- Gives an M5 motor screw enough thread in a steel sheet only 2.5 mm thick.
- The sheet lies on the front of a fixed plate 10 mm thick, and the screw comes from behind through a slot 7.6 mm wide in that plate. Sheet and motor slide along the slot for adjustment, then the screw clamps them.
- The screw's tip ends level with the sheet's front face.
- Hole in the sheet: 7 mm, with a 90-degree countersink to 9 mm at the front.
- Four screws together hold 405 N along the slot, belt pull and motor weight, by friction; reckon with a coefficient of 0.15.
- It must stay in the sheet when the screw is out.
- 1,600 a year.

Tapped directly, the sheet would give three turns of M5 thread. A bush can use the depth of the slot behind it: at 6.5 mm long it reaches 4 mm into the slot and gives about 1.2 diameters of thread, allowing for the screw's tip.

The screw pulls it backward, so the load should rest on a head and not on a press fit. A 90-degree head, 9 mm wide, seats in the countersink, flush with the sheet. Holding 405 N by friction needs 405 / (4 × 0.15) = 675 N a screw, which is 28 MPa on the cone's 24 mm² of projected area.

The shank is 7.06 mm in a 7 mm hole. That grip keeps it in place and stops it turning when the screw is started. It is also more than the 1 mm wall can bear without yielding: within the sheet the thread can close by about 0.05 mm, and an M5 screw may have as little as 0.024 mm of play. The screw could then bind in its last turns, and half the grip, an ordinary press fit, could still close the thread by about 0.025 mm. So an M5 tap is run through each bush after it is pressed in. It enters at the bush's tip, where the thread is still open and guides it, and cuts the closed turns back to size. In the slot the bush has about 0.27 mm free on each side.

C45 bar is turned, drilled, tapped and parted off at the head, all in one clamping. The second tapping is a step of the sheet's assembly, after its four bushes are pressed in and before it meets the motor.

The model, in build123d:

```python
"""Thread bush. Its head is flush with z = 0."""

from build123d import *

BUSH_EDGE = 0.3
THREAD_BUSH_D = 7
THREAD_BUSH_HEAD = 9
THREAD_BUSH_L = 6.5
THREAD_BUSH_GRIP = 0.06  # it closes the thread, so an M5 tap is run through after pressing


def turned(profile):
    """A solid of revolution about Z from (radius, z) corners."""
    with BuildPart() as solid:
        with BuildSketch(Plane.XZ):
            Polygon(*profile, align=None)
        revolve(axis=Axis.Z)
    return solid.part


r, head, tip = (THREAD_BUSH_D + THREAD_BUSH_GRIP) / 2, THREAD_BUSH_HEAD / 2, -THREAD_BUSH_L
with BuildPart() as bush:
    add(turned([(0, 0), (head, 0), (r, r - head), (r, tip + BUSH_EDGE), (r - BUSH_EDGE, tip), (0, tip)]))
    Hole(5 / 2)

result = bush.part
```
